This is the main plate of a two-wheel classroom robot; nearly everything is fixed to it. Centre line x = 0, wheel axis y = 0, nose toward -y.

M4 screws: standoffs (±34, -66), (±34, 24); caster (±8, -69.5); posts (±12, -31). M2 screws for the battery holder: (7.6, 14), (-7.6, -10).

Tabs of 3 mm sheet come from below: 6 mm along y at (±22.5, -23.2) and (±22.5, 12.6); 3 mm square at (±17.5, -19.2), (±17.5, 8.6) and (±29, -59.5). A sensor bracket's head, 50 x 3 mm, must rise through at y = -59.5. Two plugs, 4.4 x 9.6 mm, stand at (±19.7, -44.5), and a third passes between them. Side plates slide on from behind and stop at y = 28.7.

A hand leans with 50 N at (0, -55). A 16 mm wide tongue from the caster supports the underside back to y = -52. We build 2,000 a year for dry rooms.

The deck is 3 mm MDF, laser-cut: a flat plate with many slots, which a laser cuts without a tool of its own.

The nose decides the layout. One window of 47 x 14 mm takes both plugs and the passing cable. Between it and the bracket's slot a strip 5.9 mm wide is left, just where the hand leans. Built in at both ends it would see 50 x 47 / 8 = 294 N mm, or 33 MPa, against about 23 MPa for MDF. I therefore end the window at y = -52, where the tongue ends, so that the tongue carries the strip over its full width. Beside the window the deck keeps at least 5.5 mm of wood.

Slots have 0.3 mm play and relieved corners. The bracket's slot is 50.3 mm long, so that its head passes from below. The rear edge is straight at y = 28.7, as a stop for both side plates. Lobes of 4.7 mm radius surround the corner screws.

The part in CadQuery (millimetres):

```python
"""Upper deck."""

import math
import cadquery as cq

SHEET = 3  # MDF
PLAY, RELIEF_R = 0.3, 0.45  # of a tab in its slot; the sheet strays by 0.25
M4_HOLE, M2_HOLE = 4.3, 2.2
CORNER_X, CORNER_FRONT, CORNER_REAR, LOBE_R, LOBE_BLEND = 34, -66, 24, 4.7, 12
CORNERS = [(side * CORNER_X, y) for y in (CORNER_FRONT, CORNER_REAR) for side in (1, -1)]
NOSE_Y, NOSE_R = -75.5, 95
WAIST_X, WAIST_R = 28, 140
TAIL_Y = CORNER_REAR + LOBE_R
WINDOW_Y, WINDOW_SIZE = -45, (47, 14)  # cable window in the upper deck
SERVO_MID = -5.3  # middle of the case, from the output
EAR_PITCH = 27.8
EAR_HOLES = (SERVO_MID - EAR_PITCH / 2, SERVO_MID + EAR_PITCH / 2)
SIDE_X = 27  # outer face
SERVO_PLATE_X, SERVO_PLATE_REACH = SIDE_X - 1.5 * SHEET, 7
SERVO_TAB = 6
KEEPER_X = SIDE_X - 2 * SHEET
KEEPER_WIDTH = 5
EARS = [(side, end, y) for side in (1, -1) for end, y in zip((-1, 1), EAR_HOLES)]  # left or right, front or rear, and the screw's place
BRACKET_Y = -58  # rear face
RANGER_SIZE = (50, 25)
BULKHEAD_X = 30.5
CASTER_Y = -69.5
CASTER_SCREW_X = 8
HOLDER_Y = 2
CELL_PITCH = 15.2
HOLDER_SCREWS = [(CELL_PITCH / 2, 12), (-CELL_PITCH / 2, -12)]
POST_X, POST_Y = 12, -31


def both_sides(*half):
    """The corners of a right half, followed by their mirror images."""
    return [*half, *[(-x, y) for x, y in reversed(half)]]


def crossing(a, a_r, b, b_r):
    """Where the circles around a and b cross, on the left when looking from a to b."""
    gap = math.dist(a, b)
    ux, uy = (b[0] - a[0]) / gap, (b[1] - a[1]) / gap
    along = (gap**2 + a_r**2 - b_r**2) / (2 * gap)
    off = math.sqrt(a_r**2 - along**2)
    return a[0] + along * ux - off * uy, a[1] + along * uy + off * ux


def toward(a, b, distance):
    """The point at that distance from a, in the direction of b."""
    f = distance / math.dist(a, b)
    return a[0] + f * (b[0] - a[0]), a[1] + f * (b[1] - a[1])


def mortise(length):
    """The slot for a tab of that length along x, with a relief at each corner."""
    x, y = (length + PLAY) / 2, (SHEET + PLAY) / 2
    return (
        cq.Workplane("XY")
        .moveTo(-x, y)
        .lineTo(x, y)
        .threePointArc((x + RELIEF_R, y - RELIEF_R), (x, y - 2 * RELIEF_R))
        .lineTo(x, -y + 2 * RELIEF_R)
        .threePointArc((x + RELIEF_R, -y + RELIEF_R), (x, -y))
        .lineTo(-x, -y)
        .threePointArc((-x - RELIEF_R, -y + RELIEF_R), (-x, -y + 2 * RELIEF_R))
        .lineTo(-x, y - 2 * RELIEF_R)
        .threePointArc((-x - RELIEF_R, y - RELIEF_R), (-x, y))
        .close()
        .extrude(SHEET)
    )


def deck_blank():
    """Nose, waist, four screw lobes, and the slots for the servo plates."""
    nose = (0, NOSE_Y + NOSE_R)
    waist = (WAIST_X + WAIST_R, (CORNER_FRONT + CORNER_REAR) / 2)
    front, rear = (CORNER_X, CORNER_FRONT), (CORNER_X, CORNER_REAR)

    # centres of the blends between the lobes and their neighbours
    reach = LOBE_R + LOBE_BLEND
    rear_blend = crossing(waist, WAIST_R - LOBE_BLEND, rear, reach)
    front_blend = crossing(front, reach, waist, WAIST_R - LOBE_BLEND)
    nose_blend = crossing(front, reach, nose, NOSE_R + LOBE_BLEND)

    # every arc runs on smoothly from the one before, clockwise from the tail
    arc_ends = both_sides(
        toward(rear, rear_blend, LOBE_R),
        toward(waist, rear_blend, WAIST_R),
        toward(waist, front_blend, WAIST_R),
        toward(front, front_blend, LOBE_R),
        toward(front, nose_blend, LOBE_R),
        toward(nose, nose_blend, NOSE_R),
    )
    edge = cq.Workplane("XY").moveTo(-CORNER_X, TAIL_Y).lineTo(CORNER_X, TAIL_Y)
    for point in [*arc_ends, (-CORNER_X, TAIL_Y)]:
        edge = edge.tangentArcPoint(point, relative=False)
    blank = edge.close().extrude(SHEET)

    servo_slot = mortise(SERVO_TAB).rotate((0, 0, 0), (0, 0, 1), 90).val()
    return (
        blank
        .pushPoints(CORNERS)
        .circle(M4_HOLE / 2)
        .cutBlind(SHEET)
        .pushPoints([(side * SERVO_PLATE_X, y + end * (SERVO_PLATE_REACH - SERVO_TAB / 2)) for side, end, y in EARS])
        .eachpoint(lambda loc: servo_slot.moved(loc), combine="cut")
    )


bracket_slot = mortise(RANGER_SIZE[0]).translate((0, BRACKET_Y - SHEET / 2, 0))
bulkhead_slot = mortise(SHEET).val()
keeper_slot = mortise(SHEET).rotate((0, 0, 0), (0, 0, 1), 90).val()
window = (
    cq.Workplane("XY", origin=(0, WINDOW_Y, 0))
    .box(*WINDOW_SIZE, SHEET, centered=(True, True, False))
    .edges("|Z")
    .fillet(1)
)

deck = (
    deck_blank()
    .cut(bracket_slot)  # the bracket comes up through the long slot
    .pushPoints([(side * (BULKHEAD_X - SHEET / 2), BRACKET_Y - SHEET / 2) for side in (1, -1)])
    .eachpoint(lambda loc: bulkhead_slot.moved(loc), combine="cut")
    .cut(window)
    .pushPoints([(side * x, y) for x, y in ((CASTER_SCREW_X, CASTER_Y), (POST_X, POST_Y)) for side in (1, -1)])
    .circle(M4_HOLE / 2)
    .cutBlind(SHEET)
    .pushPoints([(x, HOLDER_Y + y) for x, y in HOLDER_SCREWS])
    .circle(M2_HOLE / 2)
    .cutBlind(SHEET)
    .pushPoints([(side * (KEEPER_X - KEEPER_WIDTH + SHEET / 2), y) for side, _, y in EARS])  # for the nut keepers
    .eachpoint(lambda loc: keeper_slot.moved(loc), combine="cut")
)

result = deck
```
